Needed: a removable axle for a cam roller in a snowmobile's driven pulley. Radii are from the pulley's axis; the axle lies radially.

- Outer support: aluminium pad, its face at radius 74 mm, under a 1.5 mm lock washer with a 10.4 mm hole. It is tapped M10 x 1 right through to radius 57.2 mm.
- Roller: 8.1 mm bore, tread from radius 41.3 to 55.5 mm, 2,600 N across the axle.
- Inner support: an 8 mm hole through a wall from radius 35.9 to 39.7 mm. A spring passes at radius 34 mm.
- The washer's tabs, 7 mm wide and 6.5 mm high, lock against two opposite flats 15 mm apart.
- Fitted from outside with a spanner; wet, up to 100 °C.
- Two per pulley, 24,000 a year.

One piece can be both fastener and axle: a hexagon screw whose plain end runs through the roller into the inner wall. Under the head it is 40 mm long, which puts the tip at radius 35.5 mm, through the wall and clear of the spring. The thread stops 17 mm from the head, inside the pad, so the roller never touches it.

The axle is ground to 7.95 mm, a close fit in the 8 mm hole. Taken as a beam on its two supports, 19.4 mm apart, it sees 2,600 x (19.4/4 − 14.2/8) = 8,000 N mm, or about 162 MPa. Class 8.8 yields at 640. The tip presses the aluminium wall with at most 46 MPa.

At this number it is cold headed from 23MnB4 and thread rolled, then hardened and ground. The head is 6 mm high, so the tabs cover its flats.

The part in FreeCAD (millimetres):

```python
"""Roller screw. Its origin is under the head; the plain end is the roller's axle."""

import math

import FreeCAD as App
import Part
from FreeCAD import Vector

AXLE_D = 8
AXLE_PLAY = 0.05
SCREW_D, SCREW_PITCH, SCREW_L, SCREW_THREAD = 10, 1, 40, 17
SCREW_BLANK = SCREW_D - 0.65 * SCREW_PITCH
HEAD_AF, HEAD_H = 15, 6


def turned(*corners):
    """The solid of an outline of (radius, z) corners."""
    points = [Vector(x, 0, z) for x, z in corners]
    outline = Part.makePolygon(points + points[:1])
    return Part.Face(outline).revolve(Vector(0, 0, 0), Vector(0, 0, 1), 360)


r, neck, axle, flat = SCREW_D / 2, SCREW_BLANK / 2, (AXLE_D - AXLE_PLAY) / 2, HEAD_AF / 2

corner = flat / math.cos(math.pi / 6)
points = [Vector(corner * math.cos(i * math.pi / 3), corner * math.sin(i * math.pi / 3), 0.5) for i in range(6)]
hexagon = Part.Face(Part.makePolygon(points + points[:1]))
head = hexagon.extrude(Vector(0, 0, HEAD_H - 0.5)).common(
    turned((0, 0), (flat + 1.3, 0), (flat + 1.3, HEAD_H - 0.9), (flat - 0.3, HEAD_H), (0, HEAD_H))
)
shank = turned((0, 1), (flat - 0.8, 1), (flat - 0.8, 0), (neck, 0), (neck, -SCREW_PITCH), (r, -SCREW_PITCH), (r, -SCREW_THREAD),
               (neck, -SCREW_THREAD), (axle, -SCREW_THREAD - 1.2), (axle, 0.6 - SCREW_L), (axle - 0.6, -SCREW_L), (0, -SCREW_L))

result = head.fuse(shank).removeSplitter()
Part.show(result)
```
